Two 4 mm ABS panels of a patrol robot's back shell meet edge to edge, and the joint must be made from inside so that the outside can be painted. The seam is upright, 0.8 mm wide and 72 mm long, from the panels' lower edge. Near it both panels lie in one plane, which stands 16° off square to the robot's length. From 54 mm up, the inner faces turn inward. Another panel is bonded behind from 62 mm up and must stay clear. At least 20 mm beside the seam is free on each panel. Handling the bonded shell can pull the joint with 200 N. It sees damp air and summer heat. One is needed per robot, 12 a year.

A strap bonded across the seam on the inside carries the pull and leaves nothing to see outside.

It laps 20 mm onto each panel and is 55 mm high, so each side has about 1,100 mm² of adhesive. At 200 N that is a shear of under 0.2 MPa, which leaves room for heat and uneven glue.

The strap starts about 4 mm above the panels' lower edge and ends about 3 mm short of the other panel. Its top runs about 5 mm past the place where the faces begin to turn inward, so the bond face has to follow that turn. I have it sintered in PA12, shaped to the panels' inner faces with a 0.15 mm glue line. A flat sheet would catch on the turn at its top and stand off below it.

It is about 5.8 mm thick, more than the 4 mm panels, so the joint is stiffer than what it joins and doesn't hinge at the seam and crack the paint.

The part in CadQuery (millimetres):

```python
"""Left sill strap, drawn in the robot's frame: x forward, y to the left, z up from the floor.

The seam is at y = 140, and the panels' lower edge at z = 385.8.
"""

import cadquery as cq

WALL = 4  # formed panels
BOND = 0.15  # glue line
PANEL_LAP = 15
FAR = 500  # well beyond the part: stands for no limit
SEAM_Z = 385
SILL_Z = 458
SILL_Y = 237
SILL_TAIL_X = -318
COLLAR_TAIL_X = -288
BACK_Y = 140  # the side panels meet the rear ones here


def level(z, *points):
    """A row of a net that lies at one height."""
    return [cq.Vector(x, y, z) for x, y in points]


def flank(x):
    """A point in plan on the upright side of the shell, well above the strap."""
    return (x, 222 + x / 16)


SILL = ((200, SILL_Y), (40, SILL_Y), (-24, SILL_Y), (-203, SILL_Y), (-290, 188), (SILL_TAIL_X, 90), (SILL_TAIL_X, 0))
COLLAR = (flank(200), flank(40), flank(-24), flank(-184), (-254, 156), (COLLAR_TAIL_X, 62), (COLLAR_TAIL_X, 0))
LAMP_TROUGH = (*COLLAR[:4], (-250, 153), (COLLAR_TAIL_X + 6, 60), (COLLAR_TAIL_X + 6, 0))

# The left half of the skin as a net of corner points: columns run from front to rear and rows upward.
# Each column and row has a blend length: a short one gives a crease, a long one a flowing curve.
TRUNK_BLENDS = (0, 20, 20, 14, 20, 24, 0)
TRUNK = [
    (0, level(365, *SILL)),
    (3, level(443, *SILL)),
    (3, level(460, (200, 233), (40, 234), (-24, 228), (-195, 227), (-278, 179), (-306, 88), (-306, 0))),
    (15, level(870, *COLLAR)),
    (3, level(978, *COLLAR)), (3, level(988, *LAMP_TROUGH)), (3, level(1028, *LAMP_TROUGH)), (3, level(1038, *COLLAR)),
    (4, level(1086, *COLLAR)),
    (0, level(1120, (200, 238), (40, 229), (-24, 234), (-196, 234), (-282, 178), (-324, 92), (-324, 0)))]
STRAP_COLUMNS = (4.5, 4.5)  # the straight stretch between two upright blends
STRAP_ROWS = (0.5, 1.5)  # the sill, its upper crease and the slope above
LAP = 20


def blended(lines, blends, used):
    """Rounds the corners of parallel polylines alike: their Bezier points, and the index span of each straight or blend in use."""
    count = len(blends)
    steps, spans = [(0, 0)], []
    for k in range(count - 1):
        length = sum((line[k + 1] - line[k]).Length for line in lines) / len(lines)
        room = max(length, blends[k] + blends[k + 1])
        if k:
            steps += [(k, 0), (k, blends[k] / room)]
            spans += [(len(steps) - 3, len(steps))] * (used[0] <= k <= used[1])
        if blends[k] + blends[k + 1] < length:
            steps.append((k, 1 - blends[k + 1] / room))
            spans += [(len(steps) - 2, len(steps))] * (used[0] <= k + 0.5 <= used[1])
    return [[line[k] + (line[k + 1] - line[k]) * t for k, t in steps] for line in lines], spans


def surface(depth):
    """The front and rear columns of Bezier points behind the strap, moved inward by depth, with their row spans."""
    rows, across = blended([row for _, row in TRUNK], TRUNK_BLENDS, STRAP_COLUMNS)
    columns, upward = blended(list(zip(*rows)), [blend for blend, _ in TRUNK], STRAP_ROWS)
    grid = list(zip(*columns))

    def moved(i, j):
        point, normals = grid[i][j], []
        for a, b in ((1, 1), (1, -1), (-1, 1), (-1, -1)):
            if 0 <= i + a < len(grid) and 0 <= j + b < len(grid[0]):
                up, along = grid[i + a][j] - point, grid[i][j + b] - point
                normals.append(along.cross(up).normalized() * (a * b))
        mean = sum(normals, cq.Vector()).normalized()
        return point - mean * (depth * len(normals) / sum(n.dot(mean) for n in normals))

    first_row = upward[0][0]
    points = [[moved(i, j) for i in range(first_row, upward[-1][1])] for j in range(*across[0])]
    return points, [(a - first_row, b - first_row) for a, b in upward]


def ruled(first, second):
    """The face of straight lines between two Bezier curves."""
    return cq.Face.makeRuledSurface(cq.Edge.makeBezier(list(first)), cq.Edge.makeBezier(list(second)))


def lining(shift):
    """A layer on the inside of a panel, as thick as the shift."""
    outer, upward = surface(WALL + BOND)
    inner = [[p + shift for p in column] for column in outer]
    faces = [ruled(front[a:b], rear[a:b]) for front, rear in (outer, inner) for a, b in upward]
    faces += [ruled(out[a:b], into[a:b]) for out, into in zip(outer, inner) for a, b in upward]
    faces += [ruled([column[i] for column in outer], [column[i] for column in inner]) for i in (0, -1)]
    return cq.Workplane(obj=cq.Solid.makeSolid(cq.Shell.makeShell(faces)))


low = SEAM_Z + 5
high = SILL_Z - PANEL_LAP + 2

# Laps the joint of two panels from inside, and is bonded to both
limits = cq.Workplane("XY", origin=(-FAR, BACK_Y - LAP, low)).box(2 * FAR, 2 * LAP, high - low, centered=False)
result = lining(cq.Vector(5, -3.5, 0)).intersect(limits)
```
